In a toy air pump, a barrel with a piston on its end slides inside a cylinder. This part sits at the cylinder's front mouth and ends the opening stroke. The mouth is the datum.

- Cylinder: PVC tube, 40 mm outside, 37 mm bore, ± 0.2 mm, sawn square. Two 7 mm side holes are centred 7 mm in; pegs in them end 0.15 mm short of the bore.
- Barrel: 33 mm outside, passing through. Fresh air must flow in round it, through at least 60 mm².
- Piston: must stop with its front face 9 mm inside the mouth. It has a 35.2 mm flange and six lands, each 6 mm wide, reaching 36.5 mm diameter.
- Load: 120 N outward, from the piston.
- Room ahead of the mouth: 45 mm diameter.
- The joint is for life. 200,000 are needed yearly.

The piston tries to push this part out of the tube, so the joint has to hold 120 N in shear. An ABS sleeve cemented 9 mm deep gives about 960 mm² after the two peg holes, or 0.13 MPa.

The sleeve is 36.7 mm outside at the mouth, which leaves 0.15 mm a side for a gap-filling cement. Its inner end is the stop. The piston's flange and lands bear on about 55 mm² of it, at 2.2 MPa.

A bore of 34.4 mm stands 0.7 mm clear of the barrel all round and leaves 74 mm² for air. It widens slightly inward for draft. A flange 2 mm thick and 44 mm across rests on the sawn end and sets the depth without a jig.

It is injection moulded along the axis, parted at the flange's front face and gated on the flange.

The model, in FreeCAD:

```python
"""Guide collar."""

import FreeCAD as App
import Part
from FreeCAD import Vector

WALL = 2
BOND = 0.15
BARREL_R = 16.5
CYLINDER_R = 20
TUBE_WALL = 1.5
CYLINDER_BORE = CYLINDER_R - TUBE_WALL
CLEAR_R = BARREL_R + 0.7
GUIDE_L = 9


def turned(*corners):
    """A section of corners (x, radius), revolved about the axis."""
    points = [Vector(x, r, 0) for x, r in corners]
    section = Part.Face(Part.makePolygon(points + points[:1]))
    return section.revolve(Vector(0, 0, 0), Vector(1, 0, 0), 360)


# stops the piston; air passes between it and the barrel
result = turned((-WALL, CLEAR_R), (GUIDE_L, CLEAR_R + 0.11), (GUIDE_L, CYLINDER_BORE - BOND - 0.1), (0, CYLINDER_BORE - BOND),
                (0, CYLINDER_R + WALL), (-WALL, CYLINDER_R + WALL))
Part.show(result)
```
